The secondary of a current transformer is wound straight onto one limb of its steel core, whose strip edges are sharp enough to cut enamel. Two identical pieces are to close round that limb first and carry the wire.

- Core limb: 18 x 9 mm in section, straight for 106 mm between its bends. The pieces meet halfway through the 9 mm.
- Winding: 396 enamelled copper wires of 0.9 mm, in four layers of 99, at about 1 mm a wire. It builds up to 3.9 mm and must not spill off the ends.
- At one end, at least 4 mm of the straight limb stays free for the coil's tails.
- Casing walls stand 5.4 mm from the core at the front and 5.5 mm on both 18 mm faces. Winding and former share this.
- The assembly is later potted in epoxy. The coil runs at up to about 75 °C.
- Flame rating V-0.
- Quantity: 40,000 a year.

Only 5.4 mm separates core and casing, and the winding takes 3.9 mm of it. That leaves 1.5 mm for the former, so it is a thin channel: 1.1 mm over the core's broad face and about 0.86 mm at the sides. PBT-GF30 V0 is stiff enough at that thickness to stand winding tension and a warm coil. Injection moulding suits 40,000 a year, and 0.5° of draft lets the piece leave a plain two-part mould.

The outer corners have a 1.5 mm radius. A 0.9 mm wire then stretches 0.45 / 1.95 = 23% on its outside. A 3 mm radius would be kinder, but would leave only about 0.1 mm of plastic over the core's edge.

The channel is 18.3 mm wide, so it slips over the 18 mm core. It is 4.5 mm deep, half the core's thickness, so two identical pieces close round it.

Cheeks 3.9 mm high, as tall as the winding, stand 99 mm apart and hold its ends. The overall length of 101.4 mm leaves 4.6 mm for the tails.

The part in build123d (millimetres):

```python
"""Former half. Two of these close round the yoke, and carry the wire round its sharp edges."""

from functools import cache
from build123d import *

DRAFT = 0.5
PLAY = 0.1
CORE_BUILD = 9
CORE_W = 18
FORMER_SIDE, FORMER_TOP, FORMER_R, FORMER_PLAY, CHEEK_T, CHEEK_W = 1.05, 1.1, 1.5, 0.3, 1, 16
COIL_L = 99
COIL_BUILD = 3.9
FORMER_L = COIL_L + 2 * (CHEEK_T + 2 * PLAY)
FORMER_W, FORMER_H = CORE_W + 2 * FORMER_SIDE, CORE_BUILD + 2 * FORMER_TOP


@cache
def former_body():
    """A former half before it is hollowed, with a cheek at each end."""
    with BuildPart() as body:
        with BuildSketch():
            Rectangle(FORMER_L, FORMER_W)
        extrude(amount=FORMER_H / 2, taper=DRAFT)
        fillet(body.edges().filter_by(Axis.X).group_by(Axis.Z)[-1], FORMER_R)
        with BuildSketch(Plane.XY.offset(FORMER_H / 2 + COIL_BUILD)):
            with GridLocations(COIL_L + CHEEK_T, 0, 2, 1):
                Rectangle(CHEEK_T, CHEEK_W)
        extrude(amount=-COIL_BUILD, taper=-DRAFT)
    return body.part


with BuildPart() as former:
    add(former_body())
    with BuildSketch(Plane.XY.offset(CORE_BUILD / 2)):
        Rectangle(2 * FORMER_L, CORE_W + FORMER_PLAY)
    extrude(amount=-CORE_BUILD, taper=-DRAFT, mode=Mode.SUBTRACT)

result = former.part
```
